This wheel takes the drive from a micro servo's motor and passes 7 mN m to the small pinion it is fixed on, at about 4,900 rpm in grease. The motor's pinion has 8 teeth of module 0.2 at 20 degrees, shifted out by half a module, stands 5.8 mm away and is toothed from 0.2 mm below this wheel's underside to 1.2 mm above it; the pinion that carries the wheel comes through its centre with nine tooth stubs, 2.825 mm across, and its end is staked over the wheel's underside, 3.5 mm across. There is room for 10.5 mm across the tips, and another wheel turns 1.0 mm above the underside; 100,000 a year.

At 5.8 mm spacing and module 0.2 the wheel has 2 × 5.8/0.2 - 8 = 50 teeth. Shifted in by half a module, to match the pinion, it measures 10.2 mm and leaves 0.15 mm all round.

The load is light: 7/5 = 1.4 N at the teeth, or about 39 MPa on a 0.6 mm face. Brass is ample, and 0.6 mm leaves 0.4 mm under the next wheel. Ready-cut gear stock has unshifted teeth, about 0.07 mm too thick to mesh with this pinion, so brass bar is turned to 10.2 mm, hobbed to order, bored and parted off. The 2.8 mm bore is 0.025 mm tight on the stubs, which bite into it and carry the torque; a 0.1 mm chamfer on the upper side leads them in. At 0.6 mm the wheel is too thin to stand square on the press fit alone, so the staked end holds it against the pinion's shoulder. The teeth are thinned by 0.03 mm so that this fast mesh runs free.

CAD program (build123d, mm):

```python
"""Wheel 1."""

import math
from build123d import *

MESHES = [(0.2, 8, 50), (0.3, 9, 33), (0.3, 9, 33), (0.3, 9, 33)]
PRESSURE_ANGLE, SHIFT, TIP_CUT = 20, 0.5, 0.1  # pinions are shifted out and their tips cut back, wheels are shifted in, in modules
BACKLASH = 0.005
WHEEL_BACKLASH = (0.03, 0.02, 0.02, BACKLASH)  # off each wheel's teeth: the fast meshes run free in the moulded case, the output's stays close
WHEELS = [dict(module=m, teeth=z, shift=-SHIFT, backlash=thinning) for (m, _, z), thinning in zip(MESHES, WHEEL_BACKLASH)]
SEAT_D = 2.8
WHEEL_CHAMFER = 0.1
WHEEL_T = {1: 0.6, 2: 0.8, 3: 1.3}


def tip_diameter(module, teeth, shift, **_):
    return module * (teeth + 2 + 2 * shift - 2 * TIP_CUT * (shift > 0))


def toothed(module, teeth, shift, backlash):
    """The outline of involute teeth, one of them on +x."""
    alpha = math.radians(PRESSURE_ANGLE)
    base, root = module * teeth / 2 * math.cos(alpha), module * (teeth / 2 - 1.25 + shift)
    top, start = tip_diameter(module, teeth, shift) / 2, max(base, root)
    thickness = module * (math.pi / 2 + 2 * shift * math.tan(alpha)) - backlash
    involute = lambda a: math.tan(a) - a
    half = lambda r: thickness / (module * teeth) + involute(alpha) - involute(math.acos(min(base / r, 1)))
    polar = lambda r, a: (r * math.cos(a), r * math.sin(a))
    radii, pitch = [start + (top - start) * f for f in (0, 0.1, 0.3, 0.6, 1)], math.tau / teeth
    edges = []
    for middle in (k * pitch for k in range(teeth)):
        for side in (-1, 1):
            edges.append(Edge.make_spline([polar(r, middle + side * half(r)) for r in radii]))
            if start > root:
                edges.append(Edge.make_line(polar(root, middle + side * half(start)), polar(start, middle + side * half(start))))
        edges.append(Edge.make_three_point_arc(*(polar(top, middle + side * half(top)) for side in (-1, 0, 1))))
        edges.append(Edge.make_three_point_arc(*(polar(root, middle + a) for a in (half(start), pitch / 2, pitch - half(start)))))
    return Face(Wire(edges))


n = 1

teeth = toothed(**WHEELS[n - 1])
with BuildPart() as wheel:
    extrude(teeth, amount=WHEEL_T[n], dir=(0, 0, 1))
    with Locations((0, 0, WHEEL_T[n])):
        CounterSinkHole(SEAT_D / 2, SEAT_D / 2 + WHEEL_CHAMFER, counter_sink_angle=90)

result = wheel.part
```
